In a wafer arm's drive, a cross block with two shaft bearings is held 51.5 mm off a deck plate. This part joins the two at the left end. Datum: the middle of its foot on the deck, y across the part, z away from the deck.

- Deck: M3 screws come through it at y = -15 and 15. Two 3 mm dowels stand 3 mm out of it at y = -6 and 6.
- Cross block: its end face is 41 mm wide, spans z = 51.5 to 70.5 and lies 3 mm to one side of the deck screws' line. At z = 61 it has M4 threads at y = -13 and 2, and 3 mm dowels standing 3 mm out at y = -5.5 and 14.
- Load at the block: 40 N along y, 10 N square to the block's end face.
- The joint comes apart for service and must go back to the same place.
- 100 a year, used in clean room air.

Two faces at right angles have to be joined, and the loads are slight. A plain plate does it, milled from 6061-T6 and 41 mm wide like the block.

Stress doesn't set the thickness: 10 N x 61 mm on a 41 x 6 mm section gives 2.5 MPa. The threads do. The deck's M3 screws enter the foot end-on, and 6 mm leaves 1.5 mm of metal on each side of them. They are 8.5 mm deep.

The M4 holes are countersunk from outside. The cone is 2.2 mm deep, so 3.8 mm of plate remains under the head. The through holes are 4.5 mm, so the screws' shanks stay free and the dowels set the position. The dowels' holes are reamed to 3.05 mm, which lets the cheek slide on and off by hand. Those toward the block are blind, so the outer face stays whole there.

The plate is 75 mm long and ends 4.5 mm beyond the block.

The model, in CadQuery:

```python
"""Left cheek."""

from math import radians, tan
import cadquery as cq

PITCH = {2: 0.4, 2.5: 0.45, 3: 0.5, 4: 0.7, 5: 0.8}
CLEAR = {2: 2.4, 2.5: 2.9, 3: 3.4, 4: 4.5, 5: 5.5}
SUNK_HEAD = {3: (6.72, 2), 4: (8.96, 2.5)}  # ISO 10642: head, key
LEAD_IN = 0.3
DECK_T = 12
DECK_LEVEL = -30
BRIDGE_H = 41
BLOCK_T = 19
BLOCK_LEVEL = 33.5
CHEEK_T = 6
LEFT_CHEEK_L = 75
ROOT_SCREW_Y, ROOT_DOWEL_Y = 15, 6
LEFT_SCREWS_Y, LEFT_DOWELS_Y = (-13, 2), (-5.5, 14)
DOWEL_D, DOWEL_L, DOWEL_SUNK, DOWEL_SLIP = 3, 8, 5, 0.05
DECK_FACE = DECK_LEVEL + DECK_T
CHEEK_SCREW_Z = BLOCK_LEVEL + BLOCK_T / 2 - DECK_FACE


def blind_hole(d, depth, pilot, deep, mouth=0):
    """Threads stand at their major diameter, and blind holes end in the drill's point."""
    r, sink = d / 2, mouth / 2
    side = [(sink, 0), (r, r - sink)] if sink else [(r, 0)]
    side += [(r, -depth), (pilot / 2, -depth), (pilot / 2, -deep)]
    side.append((0, -deep - pilot / 2 / tan(radians(59))))
    return cq.Workplane("XZ").polyline([(0, 0), *side]).close().revolve(360, (0, 0), (0, 1)).val()


def tap(d, depth):
    return blind_hole(d, depth, round(d - PITCH[d], 2), depth + 3 * PITCH[d])


def ream(d, depth):
    return blind_hole(d, depth, round(d - 0.2, 1), depth + 1, d + 2 * LEAD_IN)


deck_screw = tap(3, 8.5)
deck_dowel = ream(DOWEL_D + DOWEL_SLIP, DOWEL_L - DOWEL_SUNK + 1)
block_dowel = ream(DOWEL_D + DOWEL_SLIP, DOWEL_L - DOWEL_SUNK + 0.3)

# A cheek stands on z = 0 with its outer face toward -x
outer_face = cq.Workplane("ZY", origin=(-CHEEK_T / 2, 0, CHEEK_SCREW_Z))
inner_face = cq.Workplane("YZ", origin=(CHEEK_T / 2, 0, CHEEK_SCREW_Z))
root = cq.Workplane("YX")

result = (
    cq.Workplane("XY")
    .box(CHEEK_T, BRIDGE_H, LEFT_CHEEK_L, centered=(True, True, False))
    # cross block screws
    .copyWorkplane(outer_face)
    .pushPoints([(0, y) for y in LEFT_SCREWS_Y])
    .cskHole(CLEAR[4], SUNK_HEAD[4][0], 90)
    # cross block dowels
    .copyWorkplane(inner_face)
    .pushPoints([(y, 0) for y in LEFT_DOWELS_Y])
    .cutEach(lambda loc: block_dowel.moved(loc), True)
    # deck screws
    .copyWorkplane(root)
    .pushPoints([(j * ROOT_SCREW_Y, 0) for j in (-1, 1)])
    .cutEach(lambda loc: deck_screw.moved(loc), True)
    # deck dowels
    .copyWorkplane(root)
    .pushPoints([(j * ROOT_DOWEL_Y, 0) for j in (-1, 1)])
    .cutEach(lambda loc: deck_dowel.moved(loc), True)
)
```
